The last wheel of a microscope's fine-focus train sits on the end of the hollow steel shaft that lifts the optics, and also keeps this shaft in place endwise. Measured outward from the shoulder of the shaft's 10.03 mm seat, a fixed flange stands at -0.1 mm, a plate that turns with the coarse knob at 5.2 mm, and the driving pinion's teeth reach from 0.2 to 5.1 mm; the pinion has 12 teeth of module 0.4 with a shift of +0.3, its axis is 12.6 mm away, and screw bosses come within 13.4 mm of the shaft's axis. Yearly need is 1,000, greased for life, and the torque reaches 790 N mm when someone forces the coarse knob against its stop.

The centre distance gives 2 x 12.6/0.4 - 12 = 51 teeth. A shift of -0.3 balances the pinion's +0.3. The tips are 20.96 mm across and pass well inside the screw bosses.

The width comes from the load. At the stop the teeth carry 790/10.2 = 77 N. Over 4.8 mm of shared width, with a form factor of about 0.35, that is 77/(4.8 x 0.4 x 0.35) = 115 MPa, which drawn brass bears. A wheel 1.5 mm wide would see about 370 MPa and yield.

So I use 5 mm of the 5.3 mm between flange and plate. The remaining 0.3 mm is the shaft's end play, and the wheel's flat faces take the thrust.

The bore is 10 mm, which gives 0.03 mm of interference on the seat, so no key or screw is needed. C360 turns and hobs cleanly and runs well against the steel pinion.

The part in FreeCAD (millimetres):

```python
"""Output wheel."""

import FreeCAD as App
import Part
from FreeCAD import Vector
from math import acos, cos, pi, radians, sin, tan

GEAR_M = 0.4
OUTPUT_TEETH = 51
SHIFT = 0.3
BACKLASH = 0.03
OUTPUT_W = 5


def teeth(module, count, z0, z1, shift=0):
    """A 20 degree involute gear with a tooth on +x."""
    pitch, angle = module * count / 2, radians(20)
    base, root, tip = pitch * cos(angle), pitch + module * (shift - 1.25), pitch + module * (shift + 1)
    start = max(base, root)
    half = (pi * module / 2 + 2 * shift * module * tan(angle) - BACKLASH) / (2 * pitch) + tan(angle) - angle

    def flank(k, side, r):
        roll = acos(min(base / r, 1))
        a = 2 * pi * k / count + side * (half - tan(roll) + roll)
        return Vector(r * cos(a), r * sin(a), z0)

    edges = []
    for k in range(count):
        if root < base:
            edges.append(Part.makeLine(flank(k, -1, root), flank(k, -1, base)))
        edges.append(Part.Arc(*[flank(k, -1, r) for r in (start, (start + tip) / 2, tip)]).toShape())
        edges.append(Part.makeLine(flank(k, -1, tip), flank(k, 1, tip)))
        edges.append(Part.Arc(*[flank(k, 1, r) for r in (tip, (start + tip) / 2, start)]).toShape())
        if root < base:
            edges.append(Part.makeLine(flank(k, 1, base), flank(k, 1, root)))
        edges.append(Part.makeLine(flank(k, 1, root), flank(k + 1, -1, root)))
    return Part.Face(Part.Wire(edges)).extrude(Vector(0, 0, z1 - z0))


count = OUTPUT_TEETH
bore = 10
width = OUTPUT_W

wheel = teeth(GEAR_M, count, 0, width, -SHIFT)
wheel = wheel.cut(Part.makeCylinder(bore / 2, width))

result = wheel
Part.show(result)
```
